- **What it does:** closes the front of a robot's cargo body and carries the front of the lid's seal, and the lock.
- **Datum:** foot of the front face, on the midline.
- **Floor:** 332 mm wide at the front, widening to 476 mm at 83 mm back. The side panels end there with 13 mm returns along the slanting corners. Their 22 mm top ledges carry the seal on: they start 87 mm back and 176 mm up, and rise at 29°, with the frame's tubes right under them.
- **Lid:** its underside crosses the front plane 209.5 mm up and rises 29° rearward. Beyond 170 mm from the midline it falls away at 46°.
- **Seal:** a 12 mm bulb, squeezed to 8 mm, on an unbroken land.
- **Lock:** case 42 × 60 × 24 mm under the land, on the midline. Its M4 screws are 21 and 33 mm up the slope, 40 mm apart across. The seal pulls on it with 27 N.
- **Also on the land:** two lid rests with M5 studs and an M8 proximity switch.
- **Conditions:** rain, knocks. 60 a year.

Front, slanting corners and seal land can all come from one blank, so the rain has few seams to find. I laser-cut it from 2 mm 5052 and fold it. It welds well to the neighbouring panels, and 2 mm takes the clinch nuts of the lid rests.

Two folds of 49° make the corners. Three flanges at the top lie parallel to the lid, 8 mm below its underside, so the bulb is squeezed equally on all of them.

The front flange is 40 mm deep. The seal takes its first 14 mm, and the lock's screws, the switch and the rests sit behind. The corner flanges carry only the seal, so 16 mm is enough.

The front flange stops 2.5 mm short at each end to keep the bends apart. Those gaps, and the ones between the corner flanges and the sides' ledges, are welded shut and dressed, which gives the seal its unbroken land.

CAD program (CadQuery, mm):

```python
"""Nose, drawn in the robot's frame: x runs rearward and z up, and the foot of the front face is at x = -395, y = 0, z = 325."""

import math
import cadquery as cq

SIDES = (-1, 1)
SHEET = 2
THIN = 1.5
NOSE, NOSE_HALF, CORNER, HALF = -395, 166, -312, 238
FLOOR, KNEE, SHOULDER, SLOPE = 325, 134, 746, 29
ROOF_HALF = 170
RETURN = 13
WELD_GAP = 0.1
NOSE_LEDGE, CORNER_LEDGE, LID_REST = 40, 16, (26, 120)
SEAL_GAP = 8
LID_RISE = 73
LID_GAP = 2
LATCH_X = 0
LATCH_UP = 47
LOCK_SCREWS = [(x, y) for x in (21, 33) for y in (-20, 20)]
SWITCH_AT = (21, 90)


def sin(degrees):
    return math.sin(math.radians(degrees))


def cos(degrees):
    return math.cos(math.radians(degrees))


def tan(degrees):
    return math.tan(math.radians(degrees))


def mirrored(half):
    """An outline that is symmetric about x = 0, from its right half."""
    return [*half, *[(-x, y) for x, y in reversed(half)]]


def edges_of(corners):
    return list(zip(corners, corners[1:] + corners[:1]))


def normal_of(corners):
    return sum((a.cross(b) for a, b in edges_of(corners)), cq.Vector()).normalized()


def trimmed(corners, point, way):
    """What lies on that side of a point, of a flat outline."""
    kept = []
    for a, b in edges_of(corners):
        p, q = (a - point).dot(way), (b - point).dot(way)
        if p > -1e-6:
            kept.append(a)
        if p * q < 0 and min(abs(p), abs(q)) > 1e-6:
            kept.append(a + (b - a) * (p / (p - q)))
    return kept


def folded(faces, outside, t):
    """Sheet metal of thickness t behind flat faces. The first face looks to `outside`; each other one is a flange
    whose first two corners lie on an edge of an earlier face. Bends have an inside radius of t."""
    faces, bends = [[cq.Vector(p) for p in face] for face in faces], []
    if normal_of(faces[0]).dot(outside) < 0:
        faces[0].reverse()
    for k, (a, b, *_) in list(enumerate(faces))[1:]:
        root = (b - a).normalized()
        base, c, d = next(
            (j, c, d)
            for j in range(k)
            for c, d in edges_of(faces[j])
            if max((p - a).cross(root).Length for p in (c, d)) < 1e-4
        )
        if (d - c).dot(root) > 0:
            faces[k].reverse()
        bends.append((base, k, c, (d - c).normalized()))
    normals, starts = [normal_of(face) for face in faces], []
    for base, k, corner, along in bends:
        n, m = normals[base], normals[k]
        setback = (t + t * (n.cross(m).dot(along) > 0)) * math.tan(n.getAngle(m) / 2)
        starts.append([corner + way * setback for way in (n.cross(along), along.cross(m))])
        faces[base] = trimmed(faces[base], starts[-1][0], n.cross(along))
        faces[k] = trimmed(faces[k], starts[-1][1], along.cross(m))
    solids = [
        cq.Solid.extrudeLinear(cq.Wire.makePolygon(face, close=True), [], n * -t)
        for face, n in zip(faces, normals)
    ]
    for (base, k, _, along), pair in zip(bends, starts):
        n, m = normals[base], normals[k]
        spans = [
            [(p - s).dot(along) for p in faces[j] if (p - s).cross(along).Length < 1e-4]
            for j, s in zip((base, k), pair)
        ]
        a, b = pair[0] + along * max(map(min, spans)), pair[0] + along * min(map(max, spans))
        centre = a - n * (2 * t) if n.cross(m).dot(along) > 0 else a + n * t
        section = cq.Wire.makePolygon([a, b, b - n * t, a - n * t], close=True)
        solids.append(cq.Solid.revolve(section, [], math.degrees(n.getAngle(m)), centre, centre + n.cross(m)))
    return solids[0].fuse(*solids[1:]).clean()


def flange(a, b, way, width, gaps=(0, 0)):
    """A rectangular flange on the edge from a to b, which stops short of the edge's ends by the gaps."""
    a, b = cq.Vector(a), cq.Vector(b)
    along, out = (b - a).normalized(), way.normalized() * width
    a, b = a + along * gaps[0], b - along * gaps[1]
    return [a, b, b + out, a + out]


def on_slope(x, n=0):
    """The height at x of a plane that lies n above the sloping edge of the sides."""
    return SHOULDER + (x - KNEE) * tan(SLOPE) + n / cos(SLOPE)


def on_lid(x, y):
    return x, y, on_slope(x, min(LID_RISE, LID_GAP + (HALF - abs(y)) * tan(WING_ANGLE)))


def meet(*planes):
    """The point that three planes share, each given by its normal and its distance from the origin."""
    (a, p), (b, q), (c, r) = planes
    return (b.cross(c) * p + c.cross(a) * q + a.cross(b) * r) * (1 / a.dot(b.cross(c)))


X = cq.Vector(1, 0, 0)
Y = cq.Vector(0, 1, 0)
CHAMFER = cq.Vector(NOSE - CORNER, NOSE_HALF - HALF, 0).normalized()
FRAME_X = CORNER + 4
WING_ANGLE = math.degrees(math.atan2(LID_RISE - LID_GAP, HALF - ROOF_HALF))
NOSE_LAND = LID_RISE - THIN - SEAL_GAP
SLOPE_WAY = cq.Vector(cos(SLOPE), 0, sin(SLOPE))
SLOPE_UP = cq.Vector(-sin(SLOPE), 0, cos(SLOPE))
LATCH_AT = cq.Vector(on_lid(LATCH_X, -HALF + LATCH_UP * cos(WING_ANGLE)))
WING_UP = SLOPE_UP * cos(WING_ANGLE) - Y * sin(WING_ANGLE)
WING_LAND = (WING_UP, LATCH_AT.dot(WING_UP) - THIN - SEAL_GAP)  # what the seal stands on, under the left wing
NOSE_TOP = cq.Plane(cq.Vector(NOSE, 0, on_slope(NOSE, NOSE_LAND)), SLOPE_WAY, SLOPE_UP)
CLEARANCE = {3: 3.4, 4: 4.5, 5: 5.5, 6: 6.6, 8: 9}
CLINCH = {3: (4.2, 6.3), 4: (5.4, 7.9), 5: (6.4, 8.7)}  # hole and body
CHAMFER_TOP = [
    meet(WING_LAND, (X, p.x), (Y, -p.y))
    for p in (
        cq.Vector(NOSE, NOSE_HALF, 0) - CHAMFER * 4,
        cq.Vector(CORNER, HALF, 0) + CHAMFER * (RETURN + WELD_GAP),
    )
]
CORNER_WAY = WING_UP.cross(CHAMFER_TOP[1] - CHAMFER_TOP[0]).normalized()  # square to the left chamfer's top edge, into the bay


def make_nose():
    """The front with both chamfers. Their three top flanges carry the lid's seal; the gaps between them, and to the sides' ledges, are welded shut and dressed."""
    top, (knee, seam) = NOSE_TOP.origin.z, CHAMFER_TOP
    edge, rail, wall = knee.dot(CORNER_WAY), (X, FRAME_X - 1), (Y, 4 - HALF)
    step, inner = (CORNER_WAY, edge + 4), (CORNER_WAY, edge + CORNER_LEDGE)
    corner = [
        knee,
        seam,
        seam + CORNER_WAY * 4,
        *[meet(WING_LAND, *pair) for pair in ((step, wall), (wall, rail), (rail, inner), (inner, (Y, -NOSE_HALF)))],
    ]
    front = [(NOSE, y, z) for y, z in mirrored([(NOSE_HALF, FLOOR), (NOSE_HALF, top)])]
    chamfers = [
        [
            (NOSE, s * NOSE_HALF, FLOOR),
            (NOSE, s * NOSE_HALF, top - 6),
            *[(p.x, -s * p.y, p.z) for p in (knee, seam)],
            (seam.x, -s * seam.y, FLOOR),
        ]
        for s in SIDES
    ]
    ledge = flange((NOSE, -NOSE_HALF, top), (NOSE, NOSE_HALF, top), SLOPE_WAY, NOSE_LEDGE, (2.5, 2.5))
    corner_ledges = [[(p.x, -s * p.y, p.z) for p in corner] for s in SIDES]
    sheet = folded([front, *chamfers, ledge, *corner_ledges], X * -1, SHEET)
    return (
        cq.Workplane(NOSE_TOP, obj=sheet)
        .pushPoints([(LID_REST[0], side * LID_REST[1]) for side in SIDES])
        .hole(CLINCH[5][0], SHEET)
        .pushPoints(LOCK_SCREWS)
        .hole(CLEARANCE[4], SHEET)
        .pushPoints([SWITCH_AT])
        .hole(8.4, SHEET)
    )


result = make_nose()
```
